Please design the open vessel that carries a sample through a horizontal tube furnace. It slides on the floor of a 34 mm bore. It must hold at least 9 mL, carry 30 g and weigh no more than 14 g.

At one end it carries a flat quartz glass ring, 14 mm outside and 3 mm thick, for a pulling hook. Take the ring's upright axis, where it meets the bore floor, as datum. It stands over the bore's lowest line, its top at 12.7 mm, level with your rim. The vessel may reach 80 mm from the datum, away from the hook.

The hook pulls along the bore with 5 N at 11.2 mm, and people lift the full vessel level by the ring. Runs reach 1100 °C in oxygen or vacuum and end in quick cooling. Nothing may contaminate the sample. We need 2,000 a year.

Heat, a clean sample and quick cooling point to quartz glass, which also fuses to the ring without a second material.

A round bore suits half a round tube. Tube of 27 mm with a 2 mm wall, 66 mm long, holds about 10.6 mL and weighs about 11 g. A 3 mm wall would miss both targets.

The tube is closed to a capsule on the glass lathe, annealed, cut open lengthwise, and ground flat 0.8 mm below its axis. That puts the rim at 12.7 mm. The leading end is a blunt 16 mm crown that rides over the bore's edge; 7 mm shoulders blend both ends into the sides.

Drawing off the other end leaves an 8.5 mm neck, blended by a 1.5 mm radius. I keep it for the level lift: it widens the ring's contact from about 5 to 7.9 mm. The ring's 7 mm radius seat, 1.4 mm deep, leaves 1 mm of wall.

CAD program (build123d, mm):

```python
"""Trough. Origin in the middle of the tube's axis."""

from math import asin, degrees
from build123d import *

LENGTH = 66
TUBE_D = 27
WALL = 2
RIM_DROP = 0.8  # from the tube's axis down to the rim: lost in cutting and grinding
NOSE_R = 16  # crown of the leading end
TAIL_SLOPE = 20  # the ring end is drawn off to a shallow cone
TIP_R = 8  # rounds that cone
SHOULDER_R = 7  # blends each end into the sides
NECK_D = 8.5  # the stub that drawing off leaves on the cone; it melts into the ring
NECK_R = 1.5  # blends it into the cone
RIM_R = 0.6  # fire-polished edges
RING_D = 14
RING_SINK = 1  # how far it lies inside the trough's length
SEAT_DEPTH = 1.4  # its seat in the end of the neck
RING_X = LENGTH / 2 + RING_D / 2 - RING_SINK
NECK_END = LENGTH / 2 - RING_SINK + SEAT_DEPTH


def trough_section(room=False):
    """Half the outline of the closed tube, or of its room, beside its axis X, nose toward -X."""
    with BuildSketch() as section:
        with BuildLine():
            nose = JernArc((-LENGTH / 2, 0), (0, 1), NOSE_R, -degrees(asin(TUBE_D / 2 / NOSE_R)))
            tip = JernArc((LENGTH / 2, 0), (0, 1), TIP_R, TAIL_SLOPE)
            cone = PolarLine(tip @ 1, TUBE_D / 2 - (tip @ 1).Y, 90 + TAIL_SLOPE, length_mode=LengthMode.VERTICAL)
            Line(nose @ 1, cone @ 1)
            mirror(about=Plane.XZ)
        make_face()
        fillet(section.vertices().group_by(lambda v: abs(v.Y))[-1], SHOULDER_R)
        if room:
            offset(amount=-WALL)
        else:
            Rectangle(NECK_END, NECK_D, align=(Align.MIN, Align.CENTER))
            fillet(section.vertices().group_by(Axis.X)[-2], NECK_R)
        split(bisect_by=Plane.ZX)
    return section.sketch


outside, room = trough_section(), trough_section(room=True)
with BuildPart() as trough:
    revolve(outside, -Axis.X, 180)
    revolve(room, -Axis.X, 180, mode=Mode.SUBTRACT)
    split(bisect_by=Plane.XY.offset(-RIM_DROP), keep=Keep.BOTTOM)
    rim = trough.faces().sort_by(Axis.Z)[-1]
    fillet(rim.edges() - rim.edges().group_by(Axis.X)[-1], RIM_R)
    with Locations((RING_X, 0)):
        Cylinder(RING_D / 2, TUBE_D, mode=Mode.SUBTRACT)  # the ring's seat

result = trough.part
```
